This is the floor of a battery cat toy: it closes a shell from below, carries drive, electronics and a 50 N cat on four 8 mm pads at (±51, ±72.5), and meets hair and spills; 60,000 a year. From spindle axis and floor, in mm, it meets the shell's inside (120.8×163.8 at z 17, legs to z 1), 5.2 bosses for 2.6×10 screws on the shell at (±21, ±71, 61) and a bowl at (±29, ±47, 36), a 6 spindle with its flange on z 19.3, two 2×14 gear pins at y −20.4 and −36.6, and a gearbox cover at z 26.7, screwed at (±15.1, 15.1) and (±21.4, −36). It holds a 58×1.2 board upright at x −52.4 from z 30, a 37×30×5 cell at y 41 and eight leads; a rotor's 8.6 hub turns below z 15.

So many seats on one floor call for a single injection moulding, and ABS keeps them true and stiff. The plate is 1.8 mm thick with a 4 mm lip inside the shell.

A 10 mm screw can't reach bosses at z 36 and z 61 from the plate, so eight hollow wells rise to them, open below for the screw heads. Each ends in a 1.2 mm deep tapered seat that centres its boss. With all 50 N on one shell well, the 14 mm² of seat under its boss sees about 3.5 MPa.

Hollow feet with 1.6 mm walls fill the shell's legs and carry the pads in shallow recesses. A 2 mm hole in each lets a spill out.

The gearbox's lower half is part of the plate, so the pin sockets and the 6.2 mm spindle bore come from one tool and hold their centre distances. A collar hangs to z 14, lapping the rotor's hub by 1 mm against hair. Grooved posts take the board, ribs the cell, and flared forks pinch the leads.

The part in CadQuery (millimetres):

```python
"""Base."""

import math
import cadquery as cq

HEIGHT = 77  # floor to the face of the lid
WIDTH, LENGTH, CORNER = 121, 164, 15  # at the shoulder
EDGE = 6  # round of the top edge
SHOULDER = HEIGHT - EDGE
LEAN = 2  # draft of the walls
DRAFT = 0.75  # draft of ribs and bosses
WALL = 2
RIB = 1.2
SOLE = 1  # the legs end above the floor, on the pads
ARCH = 17
BASE_T, BASE_PLAY, LIP_H, LIP_T = 1.8, 0.2, 4, 1.4
FLOOR = ARCH + BASE_T
FOOT_X, FOOT_Y, FOOT_WALL = 43, 64.5, 1.6
PAD_X, PAD_Y, PAD_D, PAD_T = 51, 72.5, 8, 1.5
CASE_CLEAR = 3
CASE_BOSS = 5.2
SMALL_PILOT = 1.75
SMALL_BOSS = 4.6
WELL_D, WELL_BORE, WELL_SEAT = 8.6, 5.7, 1.2  # the base's screw wells; the seat centres the boss
SHELL_SCREW_X, SHELL_SCREW_Y, SHELL_SCREW_Z = 21, 71, 61
BOWL_SCREW_X, BOWL_SCREW_Y, BOWL_SCREW_Z = 29, 47, 36
WIRE_D, THIN_WIRE_D, FORK_PINCH, FORK_H = 1.1, 0.8, 0.1, 5.5
CELL_FORK, MOTOR_FORK = (-41, 47, -135, WIRE_D), (-41, -40, 180, WIRE_D)  # they pinch the leads: place, heading and lead
INDEX_FORKS = [(-46, 18, -90, THIN_WIRE_D), (-46, -22, -90, THIN_WIRE_D)]
DRAIN_X, DRAIN_Y, DRAIN_D = 47, 79, 2  # a spill runs into the hollow feet and out
MODULE = 0.6
PINION = 12
SECOND = 42
OUTPUT = 56
SECOND_Y = -MODULE * (PINION + OUTPUT) / 2
FIRST_Y = SECOND_Y - MODULE * (PINION + SECOND) / 2
GEAR_Z = 19.3
GEAR_H = 7
END_PLAY = 0.4
COVER_Z = GEAR_Z + GEAR_H + END_PLAY
PIN_Z = 15.6
PIN_BOSS = 4
PIN_SEAT = 2.05
BOX_R, BOX_WALL, BOX_Y = 18.2, 1.4, -44  # inside radius of the gearbox, and the centre of its far end
COVER_SCREWS = [(s * x, y) for x, y in ((15.1, 15.1), (21.4, -36)) for s in (-1, 1)]
SPINDLE_D, RUN_PLAY = 6, 0.2
SLEEVE_D = 8.4
BOARD_W, BOARD_H, BOARD_T, BOARD_X, BOARD_Z = 58, 32, 1.2, -51.8, 46  # back face and centre
BOARD_PLAY = 0.15
POST_TOP = 40
CELL_W = 30
CELL_T = 5
CELL_Y = 41
TAPE_L = 28
BAR_HUB_D = 8.6
CENTRE = [(0, 0)]


def tan(degrees):
    return math.tan(math.radians(degrees))


def corners(x, y):
    return [(i * x, j * y) for i in (-1, 1) for j in (-1, 1)]


def wall_x(z, inset=0):
    """Half the width of the block at that height."""
    return WIDTH / 2 + (SHOULDER - z) * tan(LEAN) - inset


def oblong(width, length, points=CENTRE):
    return cq.Sketch().push(points).rect(width, length).reset()


def prism(outline, z0, z1, draft=0):
    """The outline stands at z0 and narrows towards z1."""
    return cq.Workplane("XY", origin=(0, 0, z0)).placeSketch(outline).extrude(z1 - z0, taper=draft)


def pillar(d, z0, z1, draft=0, points=CENTRE):
    """Bosses or holes that are d across at z0 and narrow towards z1."""
    height = abs(z1 - z0)
    start, way = cq.Vector(0, 0, z0), cq.Vector(0, 0, 1 if z1 > z0 else -1)
    if draft:
        solid = cq.Solid.makeCone(d / 2, d / 2 - height * tan(draft), height, start, way)
    else:
        solid = cq.Solid.makeCylinder(d / 2, height, start, way)
    return cq.Workplane("XY").newObject([solid.moved(cq.Location(cq.Vector(x, y, 0))) for x, y in points])


def lead_in(d, z, way, size=0.3, points=CENTRE):
    """Chamfers the mouth of a hole that runs from z upward (1) or downward (-1)."""
    return pillar(d + 2 * size, z, z + way * (size + 0.1), 45, points)


def block_plan(z, inset=0):
    grow = wall_x(z, inset) - WIDTH / 2
    return oblong(WIDTH + 2 * grow, LENGTH + 2 * grow).vertices().fillet(CORNER + grow).reset()


def gearbox_plan(grow=0):
    return cq.Sketch().push([(0, BOX_Y / 2)]).slot(-BOX_Y, 2 * (BOX_R + grow), 90).reset()


def foot_plan(inset=0):
    """A foot of the base, which fills the leg in that corner."""
    grow = wall_x(ARCH, WALL + BASE_PLAY + 0.1 + inset) - WIDTH / 2
    x0, y0 = FOOT_X + inset, FOOT_Y + inset
    x1, y1 = WIDTH / 2 + grow, LENGTH / 2 + grow
    return (
        oblong(x1 - x0, y1 - y0, [((x0 + x1) / 2, (y0 + y1) / 2)])
        .vertices("not (>X and >Y)")
        .fillet(2.3 - inset)
        .reset()
        .vertices(">X and >Y")
        .fillet(CORNER + grow)
        .reset()
    )


def four(tool):
    """Repeats a tool in all four corners."""
    return tool.mirror("YZ", union=True).mirror("XZ", union=True)


WELLS = [(x, y, SHELL_SCREW_Z) for x, y in corners(SHELL_SCREW_X, SHELL_SCREW_Y)] + [(x, y, BOWL_SCREW_Z) for x, y in corners(BOWL_SCREW_X, BOWL_SCREW_Y)]

edge = WALL + BASE_PLAY
base = prism(block_plan(ARCH, edge), ARCH, FLOOR + LIP_H, LEAN)
base = base.cut(prism(block_plan(FLOOR + LIP_H, edge + LIP_T - 0.2), FLOOR + LIP_H, FLOOR, 1))

# Hollow feet with a recess for the pad
base = (
    base.union(four(prism(foot_plan(), ARCH, SOLE, 1)))
    .cut(four(prism(foot_plan(FOOT_WALL), FLOOR, SOLE + BASE_T, 1)))
    .cut(pillar(PAD_D + 0.4, SOLE, PAD_T, points=corners(PAD_X, PAD_Y)))
    .cut(pillar(DRAIN_D, SOLE, SOLE + BASE_T, points=corners(DRAIN_X, DRAIN_Y)))
)

# Wells for the screws of shell and bowl
for x, y, z in WELLS:
    flare = 2 * (z - ARCH) * tan(DRAFT)
    at = [(x, y)]
    base = (
        base.union(pillar(WELL_D + flare, ARCH, z + WELL_SEAT, DRAFT, at))
        .cut(pillar(WELL_BORE + flare, ARCH, z - BASE_T, DRAFT, at))
        .cut(pillar(CASE_BOSS + 0.9, z + WELL_SEAT, z, 12, at))
        .cut(pillar(CASE_CLEAR, z - BASE_T, z, points=at))
    )

# Lower half of the gearbox
pins = [(0, FIRST_Y), (0, SECOND_Y)]
base = (
    base.union(prism(gearbox_plan(BOX_WALL + 0.1), FLOOR, COVER_Z, DRAFT))
    .cut(prism(gearbox_plan(), COVER_Z, FLOOR, DRAFT))
    .union(pillar(SMALL_BOSS + 0.2, FLOOR, COVER_Z, DRAFT, COVER_SCREWS))
    .cut(pillar(SMALL_PILOT, COVER_Z, FLOOR + 0.5, points=COVER_SCREWS))
    .cut(lead_in(SMALL_PILOT, COVER_Z, -1, points=COVER_SCREWS))
    .union(pillar(PIN_BOSS + 0.6, FLOOR, GEAR_Z, points=pins))
    .union(pillar(PIN_BOSS + 0.6, ARCH, PIN_Z - 1.1, 5, pins))
    .cut(pillar(PIN_SEAT, PIN_Z, GEAR_Z, points=pins))
    .cut(lead_in(PIN_SEAT, GEAR_Z, -1, points=pins))
    .union(pillar(SLEEVE_D + 0.6, FLOOR, GEAR_Z))
    .cut(pillar(SPINDLE_D + RUN_PLAY, ARCH, GEAR_Z))
    .cut(lead_in(SPINDLE_D + RUN_PLAY, GEAR_Z, -1))
)

# A collar laps over the rotor's hub and keeps hair out
base = base.union(pillar(BAR_HUB_D + 3.6, ARCH, ARCH - 3, DRAFT))
base = base.cut(pillar(BAR_HUB_D + 1.2, ARCH - 3, ARCH, DRAFT))

# Pocket of the cell
sides = [(side * (CELL_W / 2 + 1.3), CELL_Y) for side in (-1, 1)]
base = base.union(prism(oblong(RIB + 0.1, TAPE_L, sides), FLOOR, FLOOR + CELL_T, DRAFT))

# Grooved posts for the board, braced against the push of a plug
middle, groove = BOARD_X - BOARD_T / 2, BOARD_T + 2 * BOARD_PLAY + 0.15
posts = [(middle, side * (BOARD_W / 2 + 0.3)) for side in (-1, 1)]
braces = [(middle, side * (BOARD_W / 2 + 4.5)) for side in (-1, 1)]
base = (
    base.union(prism(oblong(4.5, 3.6, posts), FLOOR, POST_TOP, 0.6))
    .union(prism(oblong(RIB + 0.2, 7, braces), FLOOR, POST_TOP - 6, 0.6))
    .cut(prism(oblong(groove, BOARD_W + 0.6, [(middle, 0)]), POST_TOP, BOARD_Z - BOARD_H / 2, 0.6))
    .cut(prism(oblong(groove + 1.2, BOARD_W + 1.8, [(middle, 0)]), POST_TOP, POST_TOP - 1.2, 30))
)

# Forks for the leads, with flared mouths
for x, y, heading, lead in (CELL_FORK, MOTOR_FORK, *INDEX_FORKS):
    gap = lead - FORK_PINCH
    prongs = [(0, side * (gap + RIB) / 2) for side in (-1, 1)]
    fork = prism(oblong(4, RIB, prongs), FLOOR, FLOOR + FORK_H, 0.6)
    mouth = prism(oblong(8, gap + 1.2), FLOOR + FORK_H, FLOOR + FORK_H - 1.1, 30)
    base = base.union(fork.rotate((0, 0, 0), (0, 0, 1), heading).translate((x, y, 0)))
    base = base.cut(mouth.rotate((0, 0, 0), (0, 0, 1), heading).translate((x, y, 0)))

result = base
```
